Two small driven wheels hold the ball against a soccer robot. This is the core that joins one wheel's tyre to its motor.

Take the plane where the tyre starts to narrow from its largest diameter as the datum, plus toward the robot's middle. The polyurethane tyre runs from -7 to +22 and has a 19 mm bore that should grip by stretching a little. The motor's shaft is 8 mm across and ends at +11.2. From -3.8 to its end it has a flat, 3.5 mm from the axis. The motor's arm has its face at -10.8, with screw heads 1.7 high on it.

Torque is 0.1 N m in steady running and 0.3 at the peak, both ways. The wheel mustn't creep along the shaft. We need 12 a year.

Round inside and out, with a dozen a year: the hub is turned from 6061 bar. Outside and bore are cut in one chucking, so the tyre runs true.

The outside is 20 mm, which stretches the 19 mm tyre by 1 mm and holds it without glue. The length is the tyre's own, 29 mm, so the tyre is supported over its whole width. The rear end at -7 leaves 2.1 mm to the screw heads on the arm.

One M4 set screw, 2 mm inboard of the datum, presses on the shaft's flat. It carries the torque and stops creep. At the peak, 0.3 / 0.0035 = 86 N pushes sideways at the screw's point, which is little for a tightened M4. The screw sits under the tyre, so the tyre goes on last and must come off before the hub can. Chamfers of 0.5 mm at the ends help both the shaft and the tyre to start.

The model, in build123d:

```python
"""Ball wheel hub."""

import math
from build123d import *

DRILL_POINT = 118
LEAD_IN = 0.5
TYRE_SIDES = (-7, 22)
TYRE_BORE = 20
TYRE_W = TYRE_SIDES[1] - TYRE_SIDES[0]
BALL_SHAFT_D = 8
SET_SCREW_W = 2
BOTTOM = (Align.CENTER, Align.CENTER, Align.MIN)


def spot(point, way):
    """A place whose Z points along way."""
    return Location(Plane(origin=point, z_dir=way))


def half_section(*points):
    """A sketch of radius and height, to be revolved about Z."""
    with BuildSketch(Plane.XZ) as section:
        Polygon(*points, align=None)
    return section.sketch


def hole_tool(*steps, point=False, mouth=0):
    """A stepped hole down from z = 0: steps of diameter and depth, a countersink of diameter mouth, and the drill's point."""
    first, last = steps[0][0] / 2, steps[-1]
    outline = [(0, 0), (mouth / 2, 0), (first, first - mouth / 2)] if mouth else [(0, 0), (first, 0)]
    for k, (d, depth) in enumerate(steps):
        outline += [(d / 2, -steps[k - 1][1])] * bool(k) + [(d / 2, -depth)]
    tip = last[0] / 2 / math.tan(math.radians(DRILL_POINT / 2)) * point
    with BuildPart() as tool:
        revolve(half_section(*outline, (0, -last[1] - tip)), Axis.Z)
    return tool.part


def cut_at(places, tool):
    with Locations(*places):
        add(tool, mode=Mode.SUBTRACT)


def bore(places, d, depth):
    cut_at(places, hole_tool((d, depth)))


with BuildPart() as hub:
    with Locations((0, 0, TYRE_SIDES[0])):
        Cylinder(TYRE_BORE / 2, TYRE_W, align=BOTTOM)
    Hole(BALL_SHAFT_D / 2)
    chamfer(hub.edges().filter_by(GeomType.CIRCLE), LEAD_IN)
    bore([spot((TYRE_BORE / 2, 0, SET_SCREW_W), (1, 0, 0))], 4, TYRE_BORE / 2)

result = hub.part
```
